A lever locks a drone's folding arm by hand. Origin at its pivot, x outward along the arm, y toward it, lever shut.

The 6 mm pivot pin sits in a link whose cheeks are 28 mm apart; two 0.5 mm wave washers go between. A track roller, 19 mm in diameter and 12 wide on a 6 mm pin, sits at (-13, -1) and pushes toward -x: 2.3 kN when shut, up to 5 kN in flight. The link's web, at y = -7 and x below -11, stops the shut lever; a notch in it, 13 mm wide and from x = -22 outward, clears the roller. It opens by 50°, swinging the handle away from the arm, until it meets the arm's flat at y = 19.

A lug on the arm, 18 mm thick, fills x = 13 to 24 from y = 3 upward. A 5 mm safety pin passes through lug and lever at (18.5, 9). Beyond the lug the arm begins at y = 19.5. At most 50 N by hand, gloves on, in rain. 300 a year.

The roller sits only 13 mm from the pivot and slightly below it, so the lever closes with a large advantage and stays past centre, its toe on the web. A handle reaching 140 mm out should need about 40 N.

The body is 26.8 mm wide, which leaves room for the wave washers. A 12.2 mm slot makes a fork for the roller, with 7.3 mm cheeks. At 5 kN its pin bears on them with 5,000 / (2 x 7.3 x 6) = 57 MPa. Roller and pivot push toward each other, so the 7 mm of metal between their holes is in compression. I use 7075.

A pocket 18.8 mm wide swallows the arm's lug, and the safety pin ties the two together. The heel's height is set so that it meets the flat at 50°.

The handle narrows to 18 mm for the hand and curves back toward the tube. The lever is milled from flat bar, with all pin holes in one set-up so that they stay in line.

The model, in CadQuery:

```python
"""Latch lever. About its pin. The roller in its fork draws the arm's joint together, for about 40 N on the handle; past centre the toe rests on the link's web.

Open, its heel meets the arm's flat, and two wave washers keep it there while the link is swung in."""

import math
import cadquery as cq

LEVER_PIVOT = (45, -48)
LATCH_HOLE = 6.03
LINK_IN = 14
LINK_WEB_Y = -55
LEVER_ANGLE = 50
ROLLER_W = 12
TOE_THROW = 13
PAST_CENTRE = 4.5
LEVER_T = 26.8
LEVER_GRIP = 18
LEVER_TAB = 7
SAFETY_AT = (63.5, -39)
SAFETY_HOLE = 5.1
SAFETY_LUG = (58, -45)
ANVIL_H = 18
LATCH_FLAT = -29
BOTH = (1, -1)


def polar(r, degrees):
    return r * math.cos(math.radians(degrees)), r * math.sin(math.radians(degrees))


def ease(body, spots, radius):
    """Rounds the upright edges of a body that lie nearest to the spots."""
    upright = body.edges("|Z")
    edges = [upright.edges(cq.selectors.NearestToPointSelector((*p, 0))).val() for p in spots]
    return body.newObject(edges).fillet(radius)


def block(x, y, z):
    """A box between two values of each coordinate."""
    return (
        cq.Workplane("XY")
        .box(abs(x[1] - x[0]), abs(y[1] - y[0]), abs(z[1] - z[0]))
        .translate((sum(x) / 2, sum(y) / 2, sum(z) / 2))
    )


def pocket(x, width, floor):
    """A round-cornered cutter between two values of x, from y = 20 down to the floor."""
    return (
        cq.Workplane("XZ", origin=(sum(x) / 2, 20, 0))
        .rect(x[1] - x[0], width)
        .extrude(20 - floor)
        .edges("|Y")
        .fillet(4.2)
    )


def studs(spots, d):
    """Cylinders that reach through the lever's whole thickness."""
    return cq.Workplane("XY").pushPoints(spots).circle(d / 2).extrude(LINK_IN, both=True)


ORIGIN = [(0, 0)]
TOE_AT = polar(TOE_THROW, 180 + PAST_CENTRE)  # from the lever's pin: the roller has gone past the line of pull
LEVER_PIN_AT = (SAFETY_AT[0] - LEVER_PIVOT[0], SAFETY_AT[1] - LEVER_PIVOT[1])
LEVER_FORK, LEVER_POCKET, POCKET_FLOOR = 9, (4.5, 30), SAFETY_LUG[1] - LEVER_PIVOT[1] - 0.5

back, (pin_x, pin_y), opened = LINK_WEB_Y - LEVER_PIVOT[1], LEVER_PIN_AT, math.radians(LEVER_ANGLE)
r = TOE_AT[1] - back
heel = (LATCH_FLAT - LEVER_PIVOT[1] - r + TOE_AT[0] * math.sin(opened)) / math.cos(opened) + r
toe = [(TOE_AT[0] - r, heel), (TOE_AT[0] - r, back)]
handle = [(0, back), (52, -13), (104, -6), (140, 7), (138, 12), (102, 1), (48, -4)]
tab = [(pin_x + LEVER_TAB, pin_y + LEVER_TAB), (pin_x - LEVER_TAB + 2, pin_y + LEVER_TAB), (pin_x - 2 * LEVER_TAB, heel)]

p = cq.Workplane("XY").polyline([*toe, *handle, *tab]).close().extrude(LEVER_T / 2, both=True)
p = ease(p, [handle[1], handle[2], handle[5], handle[6]], 20)
p = ease(p, handle[3:5], 2)
p = ease(p, tab, 6.5)
p = ease(p, toe, r)
for t in BOTH:
    p = p.cut(block((44, 145), (-20, 30), (t * LEVER_GRIP / 2, t * LINK_IN)))
p = p.cut(pocket((LEVER_FORK - 50, LEVER_FORK), ROLLER_W + 0.2, -20))
p = p.cut(pocket(LEVER_POCKET, ANVIL_H + 0.8, POCKET_FLOOR))  # takes the arm's lug
p = p.cut(studs([*ORIGIN, TOE_AT], LATCH_HOLE))
p = p.cut(studs([LEVER_PIN_AT], SAFETY_HOLE))

result = p
```
